- The rotating handle of a winch crank, for one hand, bare or gloved and often wet.
- It turns on a fixed steel pin. Measured from the crank arm's face, the pin is 14 mm across for 103 mm, then 16.2 mm for 4 mm, then has a head 20 mm across and 2.5 mm thick.
- The grip goes on from the arm's end before the pin is fixed. It must turn freely, with a little end play, and cover the head's edge.
- Hand force up to 250 N.
- Sun, salt water, grease and knocks; no lubrication.
- It should cost little: 6,000 a year, one per winch.

PP doesn't corrode, runs dry on steel and is cheap to mould, so the grip needs no separate bearings. Plain PP turns brittle in the sun and would crack, so the grip must be moulded in a UV-stabilised grade, coloured with carbon black.

It is 109 mm long, enough for a gloved hand. The body is 22 mm across with 27 mm rims at both ends, which stop the hand from sliding off. Six lengthwise ribs, 0.7 mm high, give a wet hand something to hold.

The pin's larger far end suits the mould. A long core pulls out that way, and the bore widens from 14.8 to 16.6 mm, about half a degree a side. The grip touches the pin only near its ends: in a short 14.3 mm eye at the arm, and on the 16.2 mm neck.

A recess 21 mm across and 3 mm deep takes the pin's head. Ribs aside, the body's wall stays between 2.7 and 3.6 mm, so it cools evenly; the rim at the arm's end is about 6 mm thick and may sink a little. The outside is formed by a split mould.

CAD program (CadQuery, mm):

```python
"""Grip."""

import cadquery as cq

GRIP_L = 109
GRIP_D = 22
GRIP_END = 27
GRIP_RIM = 4
GRIP_BORES, GRIP_RECESS, RIBS, RIB_D, RIB_H = (14.3, 14.8, 16.6, 21), 3, 6, 6, 0.7


def grip_bore():
    """It runs on the pin's shank at the arm, and on the pin's neck at the far end."""
    eye, narrow, wide, recess = (d / 2 for d in GRIP_BORES)
    return (
        cq.Workplane("XZ")
        .polyline([
            (0, 0),
            (eye, 0),
            (eye, GRIP_RIM - 1),
            (narrow, GRIP_RIM),
            (wide, GRIP_L - GRIP_RECESS),
            (recess, GRIP_L - GRIP_RECESS),
            (recess, GRIP_L),
            (0, GRIP_L),
        ])
        .close()
        .revolve(360, (0, 0, 0), (0, 1, 0))
    )


half = [(0, 0), (GRIP_END / 2, 0), (GRIP_END / 2, GRIP_RIM - 1), (GRIP_D / 2, GRIP_RIM + 1)]
outside = (
    cq.Workplane("XZ")
    .polyline(half + [(r, GRIP_L - z) for r, z in half[::-1]])
    .close()
    .revolve(360, (0, 0, 0), (0, 1, 0))
    .edges("%CIRCLE")
    .fillet(1)
)

ribs = (
    cq.Workplane("XY", origin=(0, 0, GRIP_RIM / 2))
    .polarArray((GRIP_D - RIB_D) / 2 + RIB_H, 0, 360, RIBS)
    .circle(RIB_D / 2)
    .extrude(GRIP_L - GRIP_RIM)
)

result = outside.union(ribs).cut(grip_bore())
```
